- Job: ties two corner posts of an equipment rack together, 600 mm over their sides, at floor or roof, front or rear. At the floor the posts stand on it.
- Datum: "in" from the rack's side, "up" from the floor, "back" from the posts' mounting faces.
- Post faces: flat from 5 to 74.6 in, with M10 threads at in/up 32/19 and 60/48, and 6.2 mm holes at 60/16 and 14/46. These holes set the posts' spacing.
- Post feet: side wall and step, from 6.5 to 63 back, 2.5 up. The face starts 5.5 up.
- Equipment starts 87 up.
- Floor: two M12 anchors, 257 apart, under 50 mm square plate washers.
- Loads: 2.2 kN down from each post; 103 N m at each corner. Each screw clamps with 25 kN; friction 0.15.
- Dry room; members earthed through their joints.
- 16,000 a year.

An angle does both jobs: its web laps the posts' faces and its flange goes under their feet. The flange is the full 600 wide and 66 deep, so it reaches 63.5 behind the mounting face and carries the posts' side wall and step. The web is only 589 long, which keeps it on the flat of the faces, and 62 high, below the first equipment.

The screws pass through 11 mm holes and clamp. Their diagonal of 40.3 mm holds 3.75 kN × 40.3 = 151 N m against 103. Locating is left to two half-sheared pegs an end, 6 mm across and 1.5 high.

The part is 2.5 mm galvanised steel from a progressive die, which makes pegs, holes and the single bend in one run. It is powder coated, with the laps masked for earthing. The 16 mm anchor holes lie 28 from the web's inside, so a plate washer ends 3 mm from it, just clear of the bend. The web also has two pairs of slots.

The model, in OpenSCAD:

```openscad
// End beam. Origin: the middle of the outer corner; the web's outside is y = 0, the flange's z = 0.

$fn = 96;

WIDTH = 600;
T = 2.5; // sheet of all members
BEND_R = 2.5; // inside radius of all bends
CORNER_R = 3;
NOTCH_R = 1.5;
SCREW_HOLE = 11;
BEAM_SCREWS = [[32, 19], [60, 48]]; // in, up
BEAM_PEGS = [[60, 16], [14, 46]]; // in, up
PEG_D = 6; // half-sheared
PEG_H = 1.5;
BEAM_L = 589;
BEAM_H = 62;
BEAM_FLANGE = 66;
EAR_FROM = T + BEND_R + NOTCH_R; // from here on the flange has the rack's full width, and is the posts' foot
SLOT_SPAN = 393;
SLOT_W = 6;
SLOTS = [[46, 13.5], [12, 24.5]]; // length, up
ANCHOR_SPAN = 257;
ANCHOR_BACK = 28;
ANCHOR_D = 16;
eps = 0.01;

function row(count, pitch) = [for (i = [0 : count - 1]) (i - (count - 1) / 2) * pitch];

// (in, up) at the left and at the right, as (x, up) from the middle.
function both_sides(places) =
    [for (p = places) for (way = [-1, 1]) [way * (WIDTH / 2 - p[0]), p[1]]];

// quarter of the bend, around its centre
function bend(r, from, to) =
    let (n = $fn / 4, c = T + BEND_R)
    [for (i = [0 : n]) let (a = from + (to - from) * i / n) [c + r * cos(a), c + r * sin(a)]];

// sketch: x, up; extruded between two depths in y
module web(from, to) {
    translate([0, to, 0])
        rotate([90, 0, 0])
            linear_extrude(to - from)
                children();
}

// sketch: y, up; the plan trims its ends and the flange's edge
module profile() {
    polygon(concat(
        [[0, BEAM_H]],
        bend(BEND_R + T, 180, 270),
        [[BEAM_FLANGE + eps, 0], [BEAM_FLANGE + eps, T]],
        bend(BEND_R, 270, 180),
        [[T, BEAM_H]]
    ));
}

// the web is shorter than the flange
module plan() {
    front = -2 * CORNER_R; // keeps the rounding clear of the web
    offset(r = -NOTCH_R) offset(delta = NOTCH_R)
        offset(r = CORNER_R) offset(delta = -CORNER_R)
            union() {
                translate([-BEAM_L / 2, front])
                    square([BEAM_L, BEAM_FLANGE - front]);
                translate([-WIDTH / 2, EAR_FROM])
                    square([WIDTH, BEAM_FLANGE - EAR_FROM]);
            }
}

// what the rounding takes off the web's upper corners
module web_corners() {
    for (side = [0, 1])
        mirror([side, 0])
            translate([BEAM_L / 2 - CORNER_R, BEAM_H - CORNER_R])
                difference() {
                    square(CORNER_R + eps);
                    circle(CORNER_R);
                }
}

module slot(length, width) {
    hull()
        for (x = row(2, length - width))
            translate([x, 0])
                circle(d = width);
}

module pegs() {
    for (p = both_sides(BEAM_PEGS))
        translate(p)
            circle(d = PEG_D);
}

module beam() {
    difference() {
        union() {
            intersection() {
                rotate([90, 0, 90])
                    linear_extrude(WIDTH + 2 * eps, center = true)
                        profile();
                translate([0, 0, -eps])
                    linear_extrude(BEAM_H + 2 * eps)
                        plan();
            }
            // half-shears: a peg inside, a pit outside
            web(T - eps, T + PEG_H) pegs();
        }
        web(-eps, PEG_H) pegs();

        web(-eps, T + eps) {
            web_corners();
            for (p = both_sides(BEAM_SCREWS))
                translate(p)
                    circle(d = SCREW_HOLE);
            for (s = SLOTS, x = row(2, SLOT_SPAN))
                translate([x, s[1]])
                    slot(s[0], SLOT_W);
        }

        for (x = row(2, ANCHOR_SPAN))
            translate([x, T + ANCHOR_BACK, -eps])
                cylinder(d = ANCHOR_D, h = T + 2 * eps);
    }
}

beam();
```
